A counterweight slides inside a palletizing arm's column. It is a 400 mm stack held by four M16 rods at ±46/±65 from its centre, and this part closes the stack at top and bottom and adds to its weight. Two chain anchors M12 pull at ±38/0, together with 7.7 kN at most, and two dampers with M12 studs sit at ±80/0. The stack runs on two flat rails 10 mm thick: one at x = 83 comes in from the front to y = −84, the other at x = −83 from the back to y = 95. Each guide shoe takes two M6, at 72 and 94/−70 and at −72 and −94/81. Free room is ±115 in x and −114 to 125 in y. Two go into each of 120 machines a year.

Weight is wanted here, so the part is simply thick: 25 mm mild steel plate, laser-cut, then drilled and tapped, about 7.7 kg each. The laser cuts the outline and the rods' holes; the tap holes, 5 mm for M6 and 10.2 mm for M12, are too narrow for it in plate this thick.

The outline is 210 × 200 mm. That leaves 10 mm at each side and 14 at the front, enough for a stack that sways a little on its shoes. Two notches 20 mm wide let the rails pass with 5 mm on every side, so only the shoes touch them.

The rods get plain 20 mm holes, which forgive small shifts between the stacked plates. Anchors and dampers screw straight into M12 threads through the full thickness. If one anchor took all 7.7 kN, the thread would shear at about 7,700/(π × 10 × 25 × 0.5) = 20 MPa.

Top and bottom use the same plate. The anchor threads stay empty at the bottom, which costs less than keeping a second part.

The part in build123d (millimetres):

```python
"""Weight end plate."""

from math import pi, sin
from build123d import *

def corners(x, y):
    return [(x, y), (-x, y), (-x, -y), (x, -y)]


COLUMN_W = 320
COLUMN_T = 5
HALF = COLUMN_W / 2
BAR_T = 6
BAR_Y = -87
CHAIN_X = 38
SHAFT_Y = -79
SPROCKET_TEETH = 36
CHAIN_PITCH = 19.05
SPROCKET_R = CHAIN_PITCH / 2 / sin(pi / SPROCKET_TEETH)
WEIGHT_W = 210
WEIGHT_D = 200
WEIGHT_T = 25
WEIGHT_Y = SHAFT_Y + SPROCKET_R
TIE_HOLES = corners(46, 65)
TIE_D = 20
BLADE_X = 83
BLADE_T = 10
BLADE_W = 30
BLADE_ROOM = 5
SHOE_PLAY = 2
SHOE_HOLES = [(-11, -12), (11, -12)]
WEIGHT_PAD_X = 80


def rounds(d, z0, z1, points=((0, 0),), mode=Mode.ADD, plane=Plane.XY):
    with Locations(*[plane.location * Pos(x, y, (z0 + z1) / 2) for x, y in points]):
        Cylinder(d / 2, abs(z1 - z0), mode=mode)


def holes(d, z0, z1, points=((0, 0),), plane=Plane.XY):
    rounds(d, z0, z1, points, Mode.SUBTRACT, plane)


SHELL_IN = HALF - COLUMN_T
WEIGHT_PADS, WEIGHT_ANCHORS = [(s * WEIGHT_PAD_X, 0) for s in (1, -1)], [(s * CHAIN_X, 0) for s in (1, -1)]
BLADE_EDGES = [Pos(BLADE_X, BAR_Y + BAR_T / 2 + BLADE_W - WEIGHT_Y) * Rot(0, 0, 180), Pos(-BLADE_X, SHELL_IN - BLADE_W - WEIGHT_Y)]
SHOE_SEATS = [edge * Pos(0, -SHOE_PLAY) for edge in BLADE_EDGES]
SHOE_THREADS = [tuple((place * Pos(x, y)).position)[:2] for place in SHOE_SEATS for x, y in SHOE_HOLES]


def weight_blank():
    with BuildPart() as plate:
        with BuildSketch():
            RectangleRounded(WEIGHT_W, WEIGHT_D, 10)
            with Locations(*[edge * Pos(0, -BLADE_ROOM) for edge in BLADE_EDGES]):
                RectangleRounded(BLADE_T + 2 * BLADE_ROOM, BLADE_W, 4, align=(Align.CENTER, Align.MIN), mode=Mode.SUBTRACT)
        extrude(amount=WEIGHT_T)
        holes(TIE_D, 0, WEIGHT_T, TIE_HOLES)
    return plate.part


with BuildPart() as plate:
    add(weight_blank())
    holes(12, 0, WEIGHT_T, WEIGHT_ANCHORS + WEIGHT_PADS)
    holes(6, 0, WEIGHT_T, SHOE_THREADS)

result = plate.part
```
